- The swivel axis of a small robot's front caster: it joins the plastic fork to the chassis and turns with the fork.
- Datum: lower face of the fork's boss, heights upward.
- Fork: bore 3.92 mm, from 0 to 5.5.
- Chassis: bore 4.15 at its lower end, from 5.5 to 15.5. The fork's top bears on the chassis, so the stem carries no weight downward.
- Roller: 22 diameter, its axis 9 to one side and 11.5 below the datum. It must pass freely under the stem.
- Circuit board: 25.5 above the datum.
- Load: 9 N up and 9 N sideways at the roller axis. When the robot is lifted, the caster must not fall out.
- Indoor floors, sometimes damp from mopping.
- Quantity: 100,000 a year.

Bending is the main load. At the chassis, 9 N x 17 mm plus 9 N x 9 mm gives 234 N mm, which in a 4 mm shank is 37 MPa. Mild steel carries that easily, and the 0.15 play in the chassis lets it swivel. Bare, it would rust on damp floors and bind in its bore, so the stem is zinc plated, about 5 µm thick, which takes only 0.01 of the play.

A headed blank wastes almost no material, and the head takes only about 3 mm of wire, so one blow forms it. The head is 6.5 across and 1.2 thick. It sits under the fork and carries it when the robot is lifted, even if the press fit slips. The roller still passes about 0.9 below it.

Above the chassis, a groove 0.65 wide and 3.2 in diameter takes a standard retaining clip. It starts at 15.8, which leaves 0.3 of end play. The stem ends at 18.5, well below the board, with a 0.3 chamfer to lead it in.

The model, in build123d:

```python
"""Caster stem."""

from build123d import *

ADD = Mode.ADD
CUT = Mode.SUBTRACT
STEM_D = 4
STEM_Z = 22.5
STEM_TOP = 41
CLIP_Z = 38.3


def disc(d, x=0, y=0):
    return discs(d, [(x, y)])


def discs(d, points):
    with BuildSketch() as sketch:
        with Locations(*points):
            Circle(d / 2)
    return sketch.sketch


def ring(outer, inner, x=0, y=0):
    return disc(outer, x, y) - disc(inner, x, y)


def poly(points, r=0):
    """A polygon with corner radius r; a third number gives one corner its own."""
    turn = sum(a[0] * b[1] - b[0] * a[1] for a, b in zip(points, points[1:] + points[:1]))
    with BuildSketch() as sketch:
        Polygon(*[p[:2] for p in (points if turn > 0 else points[::-1])], align=None)
        for p in points:
            if radius := p[2] if len(p) > 2 else r:
                fillet(sketch.vertices().sort_by_distance((p[0], p[1], 0))[0], radius)
    return sketch.sketch


def prism(sketch, z0, z1, draft=0):
    """The sketch at height z0, drawn up or down to z1, and narrower there by the draft."""
    way = Vector(0, 0, 1 if z1 > z0 else -1)
    with BuildPart():
        solids = extrude(Pos(0, 0, z0) * sketch, amount=abs(z1 - z0), dir=way, mode=Mode.PRIVATE).solids()
    if draft:
        walls = lambda solid: [face for face in solid.faces() if abs(face.normal_at().Z) < 0.5]
        solids = [solid.draft(walls(solid), Plane((0, 0, z0), z_dir=way), draft) for solid in solids]
    return Part(solids)


def rise(sketch, z0, z1, draft=0, mode=ADD):
    add(prism(sketch, z0, z1, draft).solids(), mode=mode)


def sink(sketch, z0, z1, draft=0):
    rise(sketch, z0, z1, draft, CUT)


def stem_section():
    r, top = STEM_D / 2, STEM_TOP - STEM_Z
    return [(0, -1.2), (3, -1.2), (3.25, -0.95), (3.25, 0), (r, 0), (r, top - 0.3), (r - 0.3, top), (0, top)]


with BuildPart() as stem:
    revolve(Plane.XZ * poly(stem_section()), Axis.Z)
    sink(ring(6, 3.2), CLIP_Z - STEM_Z, CLIP_Z - STEM_Z + 0.65)  # DIN 6799 3.2

result = stem.part
```
